This is the hot plate that welds a 125 × 80 mm sheet onto a microplate. Datum: middle of its sealing face; x right, y rearward, in mm.

- Hanging: four ceramic spacers, 10 mm wide, on its upper face at (±50, ±22); M4 screws enter 5.9 mm.
- Heat: two 150 W cartridges, 8 × 80, each with a flange held by an M3 screw 9 mm outboard.
- Temperature sensor: M4 × 10, screwed in midway between the heaters.
- Thermal cut-out: on the upper face at (0, 30), two M3 screws 24 mm apart.
- Earth lead: M4 at x −54.
- Heaters, sensor and earth connect at the rear.
- Posts beside the plate: inner faces x ±67.
- From 20 to 170 °C within 6 minutes; 190 °C at most.
- Force: 500 N, 880 N in a fault, spread over the face.
- Molten film must wipe off.
- 1,000 a year.

The face must be evenly hot and flat, so the platen is milled from 6061-T6, which spreads heat well. A 25 µm PTFE coat lets film wipe off.

At 126 × 88 mm it covers a centred sheet and passes the posts with 4 mm a side. At 14 mm thick it weighs about 0.4 kg. Heating it by 150 K takes 0.4 × 900 × 150 = 54 kJ, or 3 minutes at 300 W before losses.

The thickness leaves 3 mm above and below the 8 mm heater bores. These are reamed, because a loose cartridge gives off its heat poorly and burns out. They lie at x ±30, near the middle of each half, and run 82 mm deep from the rear, almost the full depth of the plate.

At 880 N the bending stress midway between the spacers is (440 × 50 − 880 / 126 × 63² / 2) / (88 × 14² / 6) = 3 MPa, far below what 6061 bears at 190 °C, even soft: the PTFE is baked at about 380 °C, which undoes the T6 temper and leaves a yield stress of about 55 MPa when cold.

The spacer threads are 9 mm deep, and their drilled ends stop 1.9 mm short of the sealing face.

CAD program (build123d, mm):

```python
"""Platen."""

from build123d import *

PLATEN = (126, 88, 14)
HEATER_X, HEATER, HEATER_EAR, EARTH_X, CUTOUT_Y, CUTOUT_EAR = 30, (8, 80), 9, -54, 30, 12
SPACERS = [(i * 50, j * 22) for i in (1, -1) for j in (1, -1)]
PITCH = {3: 0.5, 4: 0.7, 5: 0.8}
RIGHT = (1, 0, 0)
REAR = (0, 1, 0)
UP = (0, 0, 1)
UNDER = (Align.CENTER, Align.CENTER, Align.MAX)
SIDES, CUT = (1, -1), Mode.SUBTRACT


def at(point, way=UP, x_dir=None):
    """A place whose z points along way."""
    return Location(Plane(point, x_dir=x_dir or (REAR if way[0] else RIGHT), z_dir=way))


def holes(points, way, d, depth, point=False):
    """Holes in a face that looks along way; with point they end in the drill's cone."""
    with Locations(*(at(p, way) for p in points)):
        Cylinder(d / 2, depth, align=UNDER, mode=CUT)
        if point:
            with Locations((0, 0, -depth)):
                Cone(0, d / 2, 0.3 * d, align=UNDER, mode=CUT)


def blind_taps(points, way, d, depth):
    holes(points, way, d - PITCH[d], depth + 3 * PITCH[d], point=True)
    holes(points, way, d, depth)


rear, top = PLATEN[1] / 2, PLATEN[2]
with BuildPart() as platen:
    with BuildSketch():
        RectangleRounded(*PLATEN[:2], 3)
    extrude(amount=top)
    blind_taps([(x, y, top) for x, y in SPACERS], UP, 4, 9)
    blind_taps([(s * CUTOUT_EAR, CUTOUT_Y, top) for s in SIDES], UP, 3, 7)
    holes([(s * HEATER_X, rear, top / 2) for s in SIDES], REAR, HEATER[0], HEATER[1] + 2, point=True)
    blind_taps([(s * (HEATER_X + HEATER_EAR), rear, top / 2) for s in SIDES], REAR, 3, 7)
    blind_taps([(0, rear, top / 2), (EARTH_X, rear, top / 2)], REAR, 4, 12)

result = platen.part
```
